Two parallel plates form a fork that holds a hinged arm. This part keeps them apart and stops the arm when it is open. Measure from the hinge axis, "in" being towards the ring axis, which lies 130.2 mm in and 101.6 mm up.

- Gap between the plates: 32.05 mm.
- Arm: its hub, 15.24 mm in radius, turns in the fork. When open, its flat heel stands upright 8 mm in, and must land at least 23 mm below the hinge with 1,270 N.
- Screws, M5, from the first plate: 27.3 in, 24.1 down; 28.6 in, 39.4 down.
- Screws, M5, from the second plate: 15.9 in, 24.1 down; 38.7 in, 31.8 down.
- A rail of 152.4 mm outside radius about the ring axis passes above; a wall's top lies 47.6 mm down, from 28.6 to 38.1 mm in.
- One piece must suit left and right hinges. Non-magnetic. 20 a year.

The heel's 1,270 N decides where the material goes. I put a flat land 8 mm in from the hinge, from 23 to 30 mm below it, at about the height of the screws, so that the block is pushed more than twisted. Over 7 mm of land and an arm nearly as wide as the fork, the pressure is about 6 MPa, which acetal bears easily.

Above the land the side slopes away and clears the turning hub by 2 mm. The upper face is hollowed to follow the rail with 0.15 mm of play, and the underside has the same play over the wall. If the screws ever give, the block wedges between the two.

It is milled from bar to 32.05 mm. All four M5 threads run right through, so the block can be turned round for the other hinge. Screws from either side find their thread.

CAD program (CadQuery, mm):

```python
"""Standoff. The origin is on the ring axis, midway between the plates; x points out towards the hinge, y up."""

import cadquery as cq

IN = 25.4
PLATE = 0.375 * IN
PLAY = 0.15
M5 = 5
AXIS = 7.75 * IN
BASE_W = 8 * IN
WALL_H = 1.5 * IN
RING_RO = 6 * IN
RING_T = 1.25 * IN
HINGE_X = 5.125 * IN
HINGE_Y = -4 * IN
HEEL_IN = 8
STOP_FROM, STOP_TO = 23, 30  # the standoff's land, below the hinge and in line with its screws
WALL_TOP = PLATE + WALL_H - AXIS
STANDOFF_SCREWS = [(4.05 * IN, -4.95 * IN), (4 * IN, -5.55 * IN)]
SUPPORT_SCREWS = [(4.5 * IN, -4.95 * IN), (3.6 * IN, -5.25 * IN)]
SUPPORT_X = 3.25 * IN
FORK = RING_T + 2 * PLAY

land, floor = HINGE_X - HEEL_IN, WALL_TOP + PLAY

# overloaded, it wedges between lower rail and wall, and spares its screws
ring = cq.Workplane("XY").circle(RING_RO + PLAY).extrude(FORK, both=True)

result = (
    cq.Workplane("XY")
    .polyline([
        (land, HINGE_Y - STOP_TO),
        (land, HINGE_Y - STOP_FROM),
        (land - STOP_FROM / 2, HINGE_Y),
        (SUPPORT_X, HINGE_Y),
        (SUPPORT_X, floor),
        (BASE_W / 2, floor),
    ])
    .close()
    .pushPoints(STANDOFF_SCREWS + SUPPORT_SCREWS)
    .circle(M5 / 2)
    .extrude(FORK / 2, both=True)
    .cut(ring)
)
```
